A steel cylinder block in a piston pump needs a bearing and sealing face where it turns on a hardened valve plate. Measure from the block's flat end, toward the plate.

- The block's end runs from R23.5 to R62 and has nine ports at R41, 12 mm wide, with round ends centred 9 degrees either side of each port's middle.
- The valve plate is a dome of R400. Its sealing land runs from R32, where it stands 2 mm from the block's end, to R50.
- Outside R51 the plate is flat, 5.5 mm from the block's end.
- Speed is 1,950 rpm, in mineral oil at up to 343 bar. About 6 kN of clamping force is left on the land.
- The face must stay tight to the block and be finished to fit the dome.
- Two per pump, 2,400 a year.

At R50 the face slides at 10 m/s on hardened steel, so it is tin bronze, CuSn12. It is turned as a ring, brazed to the block, then ground and lapped to the sphere, because the furnace would spoil a finished face.

The R400 dish makes the thickness vary: 1.4 mm at the bore, 2.0 at R32 and 3.9 at R50. The dish runs on to R52, 2 mm past the sealing land, so the land's edge never meets a corner. From there to R62 the face is flat and 4.1 mm thick, 1.4 mm clear of the valve plate's rim, and adds no sealing area.

The nine kidney ports match those in the block, so that oil meets no step.

The model, in OpenSCAD:

```openscad
// Block facing. Z is 0 on the sealing face at R32 and rises toward the block, whose flat end is at Z = 2.

$fn = 180;

PISTONS = 9;
BLOCK_FLOOR = 9;
FACING_T = 2;
KIDNEY_R = 41;
KIDNEY_W = 12;
PORT_ARC = 9;
PLATE_R = 62;
PLATE_LANDS = [32, 50];
FACE_R = 400;
PISTON_ANGLES = [for (k = [0:PISTONS - 1]) 90 + k * 360 / PISTONS];
ARC_STEPS = 24;

function polar(r, angle) = [r * cos(angle), r * sin(angle)];

function leg(hypotenuse, side) = sqrt(pow(hypotenuse, 2) - pow(side, 2));

// Points along an arc, without its last one.
function arc(r, start, end, centre = [0, 0]) =
    [for (i = [0:ARC_STEPS - 1]) centre + polar(r, start + (end - start) * i / ARC_STEPS)];

module kidney(start, end, width = KIDNEY_W) {
    r = width / 2;
    polygon(concat(
        arc(KIDNEY_R + r, start, end),
        arc(r, end, end + 180, polar(KIDNEY_R, end)),
        arc(KIDNEY_R - r, end, start),
        arc(r, start + 180, start + 360, polar(KIDNEY_R, start))
    ));
}

BLOCK_RELIEF_R = 23.5;

// The height of the valve face at this radius, above the sealing land's inner edge at R32.
function face_z(r) = leg(FACE_R, r) - leg(FACE_R, PLATE_LANDS[0]);

DISH_R = PLATE_LANDS[1] + 2;
DISH = [for (i = [0:ARC_STEPS])
    let (r = DISH_R + (BLOCK_RELIEF_R - DISH_R) * i / ARC_STEPS)
    [r, face_z(r)]];

module facing() {
    difference() {
        rotate_extrude()
            polygon(concat(DISH, [
                [BLOCK_RELIEF_R, FACING_T],
                [PLATE_R, FACING_T],
                [PLATE_R, face_z(DISH_R)]
            ]));
        for (a = PISTON_ANGLES)
            translate([0, 0, -BLOCK_FLOOR])
                linear_extrude(height = 2 * BLOCK_FLOOR)
                    kidney(a - PORT_ARC, a + PORT_ARC);
    }
}

facing();
```
